A universal joint turns the drum of a cement mixer. Two lugs on the drum's end take the torque from the joint's block, and one design must serve for both.

Origin: the joint's centre, on the drum's axis. The drum's end is a flat steel pad of 160 mm diameter, 22.2 mm ahead of it, and the lugs will be welded there. The block's sides are 43 mm either side of the axis. From each side projects a hardened, greased 12 mm pivot, on which the lug must rock freely. The pivot's head starts 53.5 mm from the axis.

The worst torque is 620 N m, when the motor stalls, in either direction. Mortar dust and splashes reach the joint. Make 4,000 a year.

The space between block and pivot head is 10.5 mm. A 9.53 mm plate fills it but for about 0.5 mm on either face, so the joint moves freely with little play endways.

At stall each lug takes 620 N m / (2 × 48.3 mm) = 6.4 kN, across its width. On the 12 mm pivot that is a bearing pressure of 56 MPa, moderate for greased S235 on a hardened pin.

The force bends the lug at the pad with 6.4 kN × 22.2 mm = 143 N m. A foot 56 mm wide keeps this to 29 MPa and gives the weld some length. From there the sides taper to a round head of 15 mm radius, which leaves 8.9 mm of steel round the hole.

The outline is laser cut. The 12.2 mm hole is drilled, since it is a bearing surface, and is masked when the drum is powder coated.

CAD program (CadQuery, mm):

```python
"""Joint lug. The origin is on the pivot's axis, in the face toward the block, 43.5 mm from the joint's centre; the pad is toward -Y, the pivot's head toward +Z."""

import cadquery as cq

PLATE = 4.76
THICK_PLATE = 9.53
END_X = 188
JOINT_X = 215
LUG_FOOT = 56
LUG_R = 15
TRUNNION_HOLE = 12.2

foot = END_X + PLATE - JOINT_X

result = (
    cq.Workplane("XY")
    .moveTo(-LUG_FOOT / 2, foot)
    .lineTo(LUG_FOOT / 2, foot)
    .lineTo(LUG_R, 0)
    .threePointArc((0, LUG_R), (-LUG_R, 0))
    .close()
    .moveTo(0, 0)
    .circle(TRUNNION_HOLE / 2)
    .extrude(THICK_PLATE)
)
```
